Joins a slewing column to its reducer and carries the slew motor. Datum: slew axis; angles from +x.

- Below: a ring of 346.8 mm outside and 300 mm bore, with eight M12 screws coming up on a 324 mm circle, the first at 22.5°. Its bore is a grease room that needs filling and venting.
- Centre: a fixed 70 mm tube with a 70 × 90 × 10 mm shaft seal.
- Motor on top at (0, −108): pilot 110 mm, four M8 on 145 mm at 45°; its 60 mm pinion passes down.
- Column foot on top: twelve M12 at radius 255 mm, at ±9°, ±23°, 68°, −53° and mirrored left; 10 mm dowels at 16° and 196°.
- Stop lug at (0, 223): neck 40 × 80 mm passes through; four M16 at 84 × 40 mm.
- M12 switches at (0, −203) and (±87, 184); pointer at the −y rim; one earth lead.
- Loads: 4.5 kN·m overturning, 3.5 kN·m slewing by the drive. At either end of the slew the lug meets a buffer, centred 72 mm below the disc, that takes 1070 J in at most 59 mm.
- 60 a year.

Nearly everything that turns is located from this one disc, so flatness and hole positions matter most. I laser-cut it from 20 mm S235 plate at 550 mm diameter and face it to 19 mm. The seats are then milled, and the holes drilled and tapped in a jig.

A 2.5 mm recess underneath centres the ring. That leaves 16.5 mm of thread for the M12 screws. Overturning pulls the most loaded one by about 4 × 4.5 / (8 × 0.324) = 6.9 kN, which it carries easily.

The motor's pilot seat is only 5 mm deep, over a 66 mm hole that passes the pinion. The seal's seat is 10 mm deep, and 7 mm of metal stays between the two at the top face.

The lug's slot is 44 × 84 mm, with 2 mm of play all round, and leaves at least 9 mm of rim. Two M6 threads over the grease room take a nipple and a relief plug.

The end stop loads the disc harder than the drive does. The buffer pushes the lug with at least 1070 / 59 = 18 kN on average and, as it stiffens, with about 36 kN or more at the peak: 8 kN·m about the slew axis. Acting 91 mm below the top face, 36 kN pulls two of the M16 screws by about 36 × 91 / (2 × 84) = 20 kN each, which they carry. The plate beside the slot must still be checked against the buffer's force curve before the disc is made.

The model, in build123d:

```python
"""Turntable."""

import functools
import math
from build123d import *

SEAT_DEPTH = 2.5
STOP_LUG_Y = 223
STOP_LUG_T = 80
STOP_BOLT_PITCH = (84, 40)
STOP_NECK = 40
STOP_PLAY = 2
RV_FLANGE_D = 347
RV_CASE_BOLTS = (324, 8, 22.5)
GEAR_M = 2
GEAR_TEETH = 80
PINION_TEETH = 28
PINION_HOLE = 66
CABLE_TUBE_D = 70
SEAL_D, SEAL_H = 90, 10
HOME_SENSOR = (0, -203)
COLUMN_EARTH = (36, -203)
SLEW_LIMITS = [(-87, 184), (87, 184)]
SLEW_GREASE = [(76, -116), (-76, -116)]
SLEW_MOTOR_Y = -GEAR_M * (GEAR_TEETH + PINION_TEETH) / 2
TABLE_D = 550
TABLE_T = 19
FOOT_BOLT_R, FOOT_BOLT_ANGLES = 255, (9, 23, 68, -9, -23, -53)  # on the right, and mirrored on the left
FRAME_130 = dict(side=130, body=118, flange=12, pilot=110, pcd=145, bolt=8, shaft=22, out=55, key=6, cap=34, socket=23)
SLEW_SERVO = dict(FRAME_130, stator=200, brake=56)
PITCH = {4: 0.7, 5: 0.8, 6: 1, 8: 1.25, 10: 1.5, 12: 1.75, 16: 2}
LEAD_IN = 0.5
CUT = Mode.SUBTRACT
CENTRE = [(0, 0)]
X, Y, Z = Vector(1, 0, 0), Vector(0, 1, 0), Vector(0, 0, 1)


def polar(r, angle):
    return r * math.cos(math.radians(angle)), r * math.sin(math.radians(angle))


def circle_of(pcd, count, start=0):
    return [polar(pcd / 2, start + 360 * k / count) for k in range(count)]


def corners(dx, dy):
    return [(x, y) for x in (-dx / 2, dx / 2) for y in (-dy / 2, dy / 2)]


def both(x, y=0):
    return [(-x, y), (x, y)]


def shifted(points, dx, dy):
    return [(x + dx, y + dy) for x, y in points]


def spot(u, v, w, axis):
    """The point that lies at (u, v) across an axis and at w along it."""
    return {"z": (u, v, w), "y": (u, w, v), "x": (w, u, v)}[axis]


def rod(d, a, b, at=CENTRE, axis="z", mode=Mode.ADD):
    with Locations(*[spot(u, v, (a + b) / 2, axis) for u, v in at]):
        Cylinder(d / 2, abs(b - a), rotation={"z": (0, 0, 0), "y": (90, 0, 0), "x": (0, 90, 0)}[axis], mode=mode)


def hole(d, a, b, at=CENTRE, axis="z"):
    rod(d, a, b, at, axis, CUT)


def blind_tap(m, mouth, floor, at=CENTRE, axis="z"):
    """A thread from mouth to floor, drilled three pitches deeper."""
    hole(m, mouth, floor, at, axis)
    hole(m - PITCH[m], floor, floor + math.copysign(3 * PITCH[m], floor - mouth), at, axis)


def seat(d, mouth, floor, at=CENTRE):
    """A fitting bore along z with a lead-in at its mouth."""
    hole(d, mouth, floor, at)
    with Locations(*[(x, y, mouth) for x, y in at]):
        Cone(d / 2 + LEAD_IN, d / 2, LEAD_IN, rotation=(180 * (floor < mouth), 0, 0), align=(Align.CENTER, Align.CENTER, Align.MIN), mode=CUT)


def rounding(before, corner, after, r):
    """Start, middle and end of the arc that rounds a corner."""
    u, v = (before - corner).normalized(), (after - corner).normalized()
    half = math.radians(u.get_angle(v)) / 2
    return corner + u * (r / math.tan(half)), corner + (u + v).normalized() * (r / math.sin(half) - r), corner + v * (r / math.tan(half))


def outline(*points):
    """A face through corners (x, y) or (x, y, radius)."""
    p = [Vector(q[0], q[1]) for q in points]
    turns = [rounding(p[k - 1], p[k], p[(k + 1) % len(p)], q[2]) if len(q) > 2 and q[2] else (p[k],) for k, q in enumerate(points)]
    edges = []
    for last, turn in zip(turns[-1:] + turns, turns):
        if (turn[0] - last[-1]).length > 1e-6:
            edges.append(Edge.make_line(last[-1], turn[0]))
        if len(turn) > 1:
            edges.append(Edge.make_three_point_arc(*turn))
    face = Face(Wire(edges))
    return face if face.normal_at().Z > 0 else -face


def rectangle(x0, x1, y0, y1, r=0):
    return outline((x0, y0, r), (x1, y0, r), (x1, y1, r), (x0, y1, r))


def prism(face, a, b, axis="z", mode=Mode.ADD):
    """Extrudes a face from a to b along an axis: it is drawn in (x, y), (x, z) or (y, z)."""
    plane, way = {"z": (Plane.XY, Z), "y": (Plane.XZ, Y), "x": (Plane.YZ, X)}[axis]
    extrude(Pos(way * min(a, b)) * plane.location * face, abs(b - a), dir=way, mode=mode)


def named(name, shape):
    shape.label = name
    return shape


def piece(make):
    """Gives a piece the name of its function, and builds it once."""
    return functools.cache(lambda: named(make.__name__[5:].replace("_", " ").capitalize(), make()))


def motor_bolts(servo):
    return circle_of(servo["pcd"], 4, 45)


FOOT_BOLTS = [q for a in FOOT_BOLT_ANGLES for q in both(*polar(FOOT_BOLT_R, a))]
STOP_BOLTS = shifted(corners(*STOP_BOLT_PITCH), 0, STOP_LUG_Y)
STOP_SLOT_Y = [STOP_LUG_Y + side * (STOP_LUG_T / 2 + STOP_PLAY) for side in (-1, 1)]
FOOT_DOWELS = [polar(FOOT_BOLT_R, a) for a in (16, 196)]


@piece
def make_turntable():
    motor = [(0, SLEW_MOTOR_Y)]
    with BuildPart() as p:
        rod(TABLE_D, 0, TABLE_T)
        seat(RV_FLANGE_D, 0, SEAT_DEPTH)
        seat(SEAL_D, TABLE_T, TABLE_T - SEAL_H)
        hole(CABLE_TUBE_D + 4, 0, TABLE_T)
        seat(SLEW_SERVO["pilot"], TABLE_T, TABLE_T - 5, motor)
        hole(PINION_HOLE, 0, TABLE_T, motor)
        hole(8, 0, TABLE_T, shifted(motor_bolts(SLEW_SERVO), *motor[0]))
        hole(12, 0, TABLE_T, circle_of(*RV_CASE_BOLTS) + FOOT_BOLTS + [HOME_SENSOR, *SLEW_LIMITS])
        prism(rectangle(-STOP_NECK / 2 - STOP_PLAY, STOP_NECK / 2 + STOP_PLAY, *STOP_SLOT_Y, STOP_PLAY), 0, TABLE_T, mode=CUT)
        hole(16, 0, TABLE_T, STOP_BOLTS)
        blind_tap(4, -TABLE_D / 2, 9 - TABLE_D / 2, [(0, TABLE_T / 2)], "y")
        hole(6, 0, TABLE_T, [*SLEW_GREASE, COLUMN_EARTH])
        hole(10, 0, TABLE_T, FOOT_DOWELS)
    return p.part


result = make_turntable()
```
